When a solenoid's current stops, its armature must let go of the pole at once, so a small bush in the pole's face has to stop it short of the steel. The pole has a seat 7.00 mm across and 3.5 mm deep, with a 4.8 mm hole beyond it for a sliding hexagonal pin, 4.62 mm over its corners; the 17 mm armature stands 3.3 mm from the pole's face at rest, must travel 3 mm, and has two oil holes that begin 4 mm from its axis and must stay open. The bush works in mineral oil, takes up to 200 N from the armature at every stroke, must never work loose, and is needed in 4,000 pieces a year.

Steel touching steel would hold the armature by residual magnetism. The bush is therefore non-magnetic, turned from brass C360 bar, and stands 3.3 - 3 = 0.3 mm proud of the pole.

It is 3.8 mm long and rests on the floor of its 3.5 mm seat. The armature's blows go into that floor and not into the press fit. The outside is 7.03 mm, which gives 0.03 mm of interference in the seat, and a 0.3 mm chamfer at the inner end starts it straight.

The 4.8 mm bore continues the pole's hole. The press fit closes it by about 0.03 mm, so the pin's play falls from 0.18 mm in the pole to about 0.15 mm in the bush, and the pin still slides freely. Inside the chamfer, 14.4 mm² rests on the floor, and 200 N on it is only 14 MPa. With a radius of 3.5 mm, the bush stays 0.5 mm inside the armature's oil holes and can't cover them.

The part in CadQuery (millimetres):

```python
"""Stop bush. Brass, pressed into the pole and proud of its face, so that the armature doesn't stick there."""

import cadquery as cq

BUSH_D, BUSH_TIGHT, BUSH_SEAT, BUSH_OUT, BUSH_LEAD = 7, 0.03, 3.5, 0.3, 0.3
PIN_HOLE_D = 4.8

result = (
    cq.Workplane("XY", origin=(0, 0, -BUSH_SEAT))
    .circle((BUSH_D + BUSH_TIGHT) / 2)
    .extrude(BUSH_SEAT + BUSH_OUT)
    .faces("<Z")
    .edges()
    .chamfer(BUSH_LEAD)
    .faces(">Z")
    .workplane()
    .hole(PIN_HOLE_D)
)
```
